Between a helicopter's cabin and its tail shell, a fairing covers the carbon tube that carries the tail, 40 mm in diameter; with x measured aft from the mast and heights from the tube's axis, the cabin ends at x = 376 with a section 76 mm wide that reaches from 104 above to 30 below, its edge slanting aft below the height of +22 to x = 445 at the floor. The tail shell begins at x = 720, 58 mm wide, from 41 above to 30 below, three leads of up to 2 mm run along the floor under the tube, and a wire aerial with a 5 mm base, where one of these leads ends, hangs from the floor at x = 568. The fairing carries only air load and rain, and 60 are made a year.

The tube does the structural work, so this piece only has to keep its shape and blend two different sections. I print it in PA12 powder as one closed shell with a 1.6 mm wall. It needs no mould and no seam along its length.

Two ribs, each 4 mm thick, sit on the tube: one at x = 470 and one at the rear edge, where the next shell joins. Their bores are 40.3 mm, which leaves a 0.15 mm bond line for the adhesive. Forward of the first rib the shell stands free, and its edge keeps a 0.3 mm gap from the seam line.

Below the tube each rib has a 7 mm hole, 23.5 mm under the axis, through which the leads pass: three at the front rib and two at the rear one, beyond the aerial. The front rib also has a 20 mm hole above the tube. A 5.1 mm hole in the floor takes the aerial's base.

The part in CadQuery (millimetres):

```python
"""Boom front. x runs aft from the mast, z upward; the tube's axis lies at z = 254, so a height from the axis is z - 254."""

import math
import cadquery as cq

TAIL_Z = 254
WALL = 1.6
SEAM = 0.3
BOOM_SEAM = [(376, 400), (376, 276), (457, 215)]
BOOM_FLOOR = 224
BOOM_SPLIT = 720
BOOM = [  # x, top, half width of the top, of the side, its height, half width of the floor, radii of top, side and floor
    (370, 359, 13, 39, 276, 15, 6, 30, 6), (700, 299, 15, 32, 262, 17, 10, 30, 12), (745, 291, 16, 31, 258, 17, 14, 28, 15)]
AERIAL_X = 568
BOOM_WAY = BOOM_FLOOR + 6.5
TUBE_D = 40
Z = cq.Vector(0, 0, 1)


def post(d, start, end):
    """A round bar from one point to another."""
    start, end = cq.Vector(*start), cq.Vector(*end)
    return cq.Workplane(obj=cq.Solid.makeCylinder(d / 2, (end - start).Length, start, end - start))


def beside(line, distance):
    """A line of points moved to its left, with mitred corners."""
    points = [cq.Vector(*p) for p in line]
    normals = [Z.cross(b - a).normalized() for a, b in zip(points, points[1:])]
    pairs = zip(normals[:1] + normals, normals + normals[-1:])
    return [(p + (m + n) * (distance / (1 + m.dot(n)))).toTuple()[:2] for p, (m, n) in zip(points, pairs)]


def side_prism(polygon, half_width=300):
    return cq.Workplane("XZ").polyline(polygon).close().extrude(half_width, both=True)


def boom_section(row, wall):
    """The outline of the right half, with each outer corner rounded by its radius."""
    x, top, top_half, side, waist, floor_half, *radii = row
    points = [(0, BOOM_FLOOR + wall), (floor_half - 0.6 * wall, BOOM_FLOOR + wall), (side - 1.1 * wall, waist), (top_half - 0.65 * wall, top - wall), (0, top - wall)]
    section = cq.Workplane("YZ", origin=(x, 0, 0)).moveTo(*points[0])
    corners = [cq.Vector(*p) for p in points]
    for a, b, c, radius in zip(corners, corners[1:], corners[2:], reversed(radii)):
        r = radius - wall
        u, v = (a - b).normalized(), (c - b).normalized()
        half = u.getAngle(v) / 2
        start = b + u * (r / math.tan(half))
        middle = b + (u + v).normalized() * (r / math.sin(half) - r)
        end = b + v * (r / math.tan(half))
        section = section.lineTo(start.x, start.y).threePointArc((middle.x, middle.y), (end.x, end.y))
    return section.lineTo(*points[-1]).close().val()


def boom_body(wall):
    """The boom's right half, so far under its outside."""
    return cq.Workplane(obj=cq.Solid.makeLoft([boom_section(row, wall) for row in BOOM], True))


def boom_rib(x0, x1):
    """A saddle that is bonded to the boom tube, with a way for cables under it."""
    return (
        boom_body(WALL / 2)
        .intersect(cq.Workplane("XY", origin=(x0, 0, 200)).box(x1 - x0, 60, 200, centered=False))
        .cut(post(TUBE_D + 0.3, (x0 - 1, 0, TAIL_Z), (x1 + 1, 0, TAIL_Z)))
        .cut(post(7, (x0 - 1, 0, BOOM_WAY), (x1 + 1, 0, BOOM_WAY)))
    )


boom = (
    boom_body(0)
    .cut(boom_body(WALL))
    .intersect(side_prism([*beside(BOOM_SEAM, SEAM), (BOOM_SPLIT, 200), (BOOM_SPLIT, 400)]))
    .union(boom_rib(470, 474))
    .union(boom_rib(BOOM_SPLIT - 4, BOOM_SPLIT))
    .mirror("XZ", union=True)
    .cut(post(20, (468, 0, 298), (476, 0, 298)))
    .cut(post(5.1, (AERIAL_X, 0, BOOM_FLOOR - 1), (AERIAL_X, 0, BOOM_FLOOR + 3)))
)

result = boom
```
